The glass code disc of a motor's encoder needs a carrier on the shaft. Datum: rear face of the bearing's inner ring, which is 12 to 17.1 mm across; z rearward.

A ground stub, 7.99 mm in diameter, ends at z 4.2 and has an M4 thread in it, 9 deep. The disc is 44 mm across, 1 thick, 3.5 g, with a 14.1 mm bore, and its lower face belongs at z 5.5. Its track, at radius 19.5, should run true within 0.015 mm. Above it a circuit board, z 8.5 to 9.7, has a 16 mm hole, and loose cores lie on the board. Below the disc keep within radius 15; from z 0 to 1.5 the rear bracket surrounds the hub with a 23 mm hole.

At final assembly a tool must turn the disc to its angle through the board's hole, and hold it while it is fixed. The shaft accelerates at up to 110,000 rad/s². Temperature reaches 100 °C; 20,000 are made a year.

Running true matters most, so the hub is turned, in free-cutting brass.

Its 8 mm bore fits the stub with 0.01 mm play. The bore is 4.7 deep, 0.5 more than the stub, so the 15 mm nose always bears on the bearing ring and sets the height. A 24 mm flange carries the disc at z 5.5. The neck is 14 mm, which leaves 0.1 mm to push the disc true before its glue cures.

An M4 screw with a spring washer clamps a 2 mm web from above, in a 9.5 mm recess. The neck ends at z 9.2 and the screw head at 9.4, both below the board's top, so a core that lies straight across the hole clears them, but by only 0.3 mm. A slack core can sag into the hole and be rubbed through, so the cores must be fixed to the board, clear of the hole, before the motor is closed.

Two slots, 2.5 wide and 1.5 deep, let a hollow forked key hold the hub while the screw is turned inside it. Disc and hub ask (0.93 + 0.66) × 10⁻⁶ × 110,000 = 0.17 N m. A clamp force of 1.5 kN at 6.75 mm radius and 0.15 friction grips with 1.5.

The part in OpenSCAD (millimetres):

```openscad
// Encoder hub. Its nose bears on the inner ring, and its neck reaches into the board's hole.

$fn = 96;
eps = 0.01;

lead_in = 0.5;
small_lead_in = 0.3;
clear_4 = 4.5;  // clearance hole
rear_bearing_at = 58.5;
disc_at = 72;
rear_bearing = [12, 28, 8, 17.1, 17.6];
stub_d = 8;
hub_at = rear_bearing_at + rear_bearing[2];
hub_nose_d = 15;
hub_flange_d = 24;
hub_flange_thick = 1.5;
hub_neck_d = 14;
hub_neck_high = 3.7;
hub_bore_deep = 4.7;
hub_web = 2;
hub_sink_d = 9.5;
hub_slot = [2.5, 1.5];  // wide, deep: a hollow forked key turns and holds the hub here, through the board, with the screw's key inside it

hub_high = disc_at - hub_at + hub_neck_high;  // neck and screw head stay under the board's top
hub_floor = hub_bore_deep + hub_web;

seat = disc_at - hub_at;
c = small_lead_in;
bore = stub_d / 2;
nose = hub_nose_d / 2;
flange = hub_flange_d / 2;
neck = hub_neck_d / 2;

module hub() {
    difference() {
        rotate_extrude()
            polygon([
                [nose - c, 0], [nose, c],
                [nose, seat - hub_flange_thick], [flange, seat - hub_flange_thick],
                [flange, seat], [neck, seat],
                [neck, hub_high - c], [neck - c, hub_high],
                [hub_sink_d / 2, hub_high], [hub_sink_d / 2, hub_floor],
                [clear_4 / 2, hub_floor], [clear_4 / 2, hub_bore_deep],
                [bore, hub_bore_deep], [bore, lead_in], [bore + lead_in, 0]
            ]);
        translate([-hub_flange_d / 2, -hub_slot[0] / 2, hub_high - hub_slot[1]])
            cube([hub_flange_d, hub_slot[0], hub_slot[1] + eps]);
    }
}

hub();
```
